If a gantry's vertical ram ever runs down past its limit, a buffer near its top must land on the carriage. We need the piece that joins that buffer to the ram.

Datum is the ram's flat side and the point midway between two M8 threads in its aluminium wall, 24 mm apart on a horizontal line. They go right through the wall, which is 12 mm thick at one of them and thicker at the other. The buffer is 30 mm in diameter and 55 mm long, with an M8 × 12 stud upward. Its axis stands 23 mm out from the ram, on the vertical plane through the datum point, and its upper face lies 11 mm below the threads' line. To one side, screw heads on the carriage's front come within 23.9 mm of the datum point and must be cleared as the ram descends.

A landing at full speed pushes upward with 16 kN. Eighty a year will do.

A solid block carries this shock with the least work: S235 flat bar is sawn to length, drilled from two sides and blackened.

It stands 38.1 mm out from the ram, which backs the whole 30 mm buffer. It is 44.45 mm wide, leaving about 1.6 mm to the screw heads on the carriage, and 31.75 mm high.

The buffer's push tries to tip the block about its top edge. The two screws therefore lie low, 11 mm from the underside and 20.75 mm below that edge. The pull is 16 kN × 23 / 20.75 = 17.7 kN, or 8.9 kN for each M8 screw, with 8 kN of shear as well; a landing test must confirm them.

The screw heads are sunk 9 mm, so 45 mm screws reach 15.9 mm into the ram. Where its wall is 12 mm thick, the screw holds by 12 mm of thread. The buffer's M8 thread is 14 mm deep for its 12 mm stud. It passes between the screw holes with 3.5 mm of steel on either side.

The model, in build123d:

```python
"""Stop block. The origin lies on the ram's side, in the block's underside, 11 mm below the datum point; the block stands out toward -x, and z is up."""

import math
from functools import cache
from typing import NamedTuple
from build123d import *

NX = (-1, 0, 0)
PZ = (0, 0, 1)
NZ = (0, 0, -1)
BOTH = (-1, 1)
STOP_BLOCK = (38.1, 44.45, 31.75)
METRIC = {3: (0.5, 3.4, 5.5, 2.5), 4: (0.7, 4.5, 7, 3), 5: (0.8, 5.5, 8.5, 4), 6: (1, 6.6, 10, 5), 8: (1.25, 9, 13, 6),
          10: (1.5, 11, 16, 8), 12: (1.75, 13.5, 18, 10), 16: (2, 17.5, 24, 14), 30: (2, 32, 46, 0)}


class Holes(NamedTuple):
    """Like holes. way points out of their mouths; they are cut from `over` above the mouth."""
    points: list
    way: tuple
    d: float
    depth: float
    kind: str = "drill"  # drill, tap, ream, bore, or mouth: only the chamfer at a bore's far end
    blind: bool = False
    recess: tuple = ()  # counterbore: diameter, depth
    sink: float = 0  # countersink's diameter
    over: float = 0


def frame(at, way=PZ, along=None):
    return Location(Plane(origin=at, z_dir=way, x_dir=along))


def clearance(points, way, m, depth, sunk=0):
    return Holes(points, way, METRIC[m][1], depth, recess=(METRIC[m][2] + 1, sunk) if sunk else ())


def tapped(points, way, m, depth, blind=True, over=0):
    return Holes(points, way, m, depth, "tap", blind, over=over)


def core_d(m):
    return round(m - METRIC[m][0] + 0.01, 1)


def drilled_depth(h):
    """How deep the drill's full diameter goes."""
    return h.depth + (3 * METRIC[h.d][0] if h.kind == "tap" else 2 if h.kind == "ream" else 0) * h.blind


def revolved(outline):
    with BuildPart() as part:
        with BuildSketch(Plane.XZ):
            Polygon(*outline, align=None)
        revolve(axis=Axis.Z)
    return part.part


@cache
def hole_tool(h):
    r, top = h.d / 2, h.over
    mouth = [(r, top)]
    if h.recess:
        mouth = [(h.recess[0] / 2, top), (h.recess[0] / 2, -h.recess[1]), (r, -h.recess[1])]
    elif h.sink:
        mouth = [(h.sink / 2, 0), (r, r - h.sink / 2)]
    floor = [(r, -h.depth), (0, -h.depth)]
    if h.blind and h.kind != "bore":
        tip, deep = {"tap": lambda: core_d(h.d), "ream": lambda: h.d - 0.3, "drill": lambda: h.d}[h.kind]() / 2, drilled_depth(h)
        floor = [(r, -h.depth), *([(tip, -h.depth), (tip, -deep)] if tip < r else []), (0, -deep - tip / math.tan(math.radians(59)))]
    return revolved([(0, top), *mouth, *floor])


def drill(holes):
    """Cuts the holes in the piece that is being built."""
    tools = [frame(p, h.way) * hole_tool(h._replace(points=(), way=())) for h in holes for p in h.points]
    if tools:
        add(tools, mode=Mode.SUBTRACT)


BLOCK_SCREWS = [(-STOP_BLOCK[0], s * 12, 11) for s in BOTH]
BLOCK_BUFFER = (-23, 0, 0)
BLOCK_HOLES = [clearance(BLOCK_SCREWS, NX, 8, STOP_BLOCK[0], 9), tapped([BLOCK_BUFFER], NZ, 8, 14)]

with BuildPart() as part:
    Box(*STOP_BLOCK, align=(Align.MAX, Align.CENTER, Align.MIN))
    drill(BLOCK_HOLES)

result = part.part
```
